Background: 102 copper bars with insulating sheets between them form a ring, which must be fixed to a steel bush without touching it electrically. Datum: the bars' front end.

Requirements:
- Bars from 0 to 45 mm, roots on 55 mm diameter. Each end has a round notch from 63 to 69 mm diameter, 6 mm deep.
- Bush 49 mm across, from -3 to 49 mm, with a 46 mm groove from 12.5 to 32.5 mm.
- Winding wires cross just in front of the bars, from 37 mm radius outward.
- Brushes run on the bars at 80 mm diameter.
- Each bar pulls outward with 12 N at 2,000 rpm.
- Up to 200 V between bars and bush; up to about 170 °C.
- 3,000 a year.

The hub has to insulate, and to grip 102 bars at once without a screw. Filling the space between bars and bush does both, so it is pressed in a shut mould with those pieces already inside. I choose bakelite because it is a thermoset and does not melt again when the commutator runs hot. Its ageing near 170 °C must be tested.

The material fills both notches and so forms two rings, 3 mm thick and 6 mm deep, which hook the bars against their outward pull. It also fills the bush's groove, which stops it from sliding. Under the bars it is 3 mm thick.

End walls of 3 mm in front and 4 mm behind tie the hooks to the middle. They reach out to 72 mm diameter, 1.5 mm past the notches and 1 mm short of the crossing wires. Their rims taper by 0.5 mm.

The model, in build123d:

```python
"""Commutator hub. Moulded between the steel bush and the ring of bars and mica."""

from build123d import *

UPPER_LAYER = (47.3, 55.8)
COMMUTATOR_D = 80
COMMUTATOR_LENGTH = 45
RISER_R, RISER_LENGTH, BAR_ROOT_R = UPPER_LAYER[1], 5, 27.5
ANCHOR_R, ANCHOR_W, ANCHOR_DEPTH = 33, 3, 6
COMMUTATOR_HUB_D, HUB_FRONT_WALL, HUB_REAR_WALL = 72, 3, 4
BUSH_D, BUSH_GROOVE = 49, (46, 20)  # the groove, diameter and width, keys the moulding


def profile(points, rounds=()):
    """A half section through the axis, from (radius, z) points; rounds: (point, radius)."""
    with BuildSketch(Plane.XZ) as sketch:
        Polygon(*points, align=None)
        for point, radius in rounds:
            fillet(sketch.vertices().sort_by_distance(point)[0], radius)
    return sketch.sketch


def bar_profile(undercut=0):
    """(radius, z) of a commutator bar from its riser end; the hub's two rings hook into the notches."""
    track, end = COMMUTATOR_D / 2 - undercut, COMMUTATOR_LENGTH
    low, high = ANCHOR_R - ANCHOR_W / 2, ANCHOR_R + ANCHOR_W / 2
    return [(BAR_ROOT_R, 0), (low, 0), (low, ANCHOR_DEPTH), (high, ANCHOR_DEPTH), (high, 0), (RISER_R, 0), (RISER_R, RISER_LENGTH), (track, RISER_LENGTH), (track, end),
            (high, end), (high, end - ANCHOR_DEPTH), (low, end - ANCHOR_DEPTH), (low, end), (BAR_ROOT_R, end)]


def bush_outline():
    """(radius, z) along the bush's outside."""
    rim, groove, middle = BUSH_D / 2, BUSH_GROOVE[0] / 2, COMMUTATOR_LENGTH / 2
    start, end = middle - BUSH_GROOVE[1] / 2, middle + BUSH_GROOVE[1] / 2
    return [(rim, -HUB_FRONT_WALL), (rim, start), (groove, start), (groove, end), (rim, end), (rim, COMMUTATOR_LENGTH + HUB_REAR_WALL)]


rim, front, rear = COMMUTATOR_HUB_D / 2, -HUB_FRONT_WALL, COMMUTATOR_LENGTH + HUB_REAR_WALL
with BuildPart() as hub:
    revolve(profile([(rim - 0.5, front), (rim, 0), (rim, COMMUTATOR_LENGTH), (rim - 0.5, rear), *bush_outline()[::-1]]))
    revolve(profile(bar_profile()), mode=Mode.SUBTRACT)

result = hub.part
```
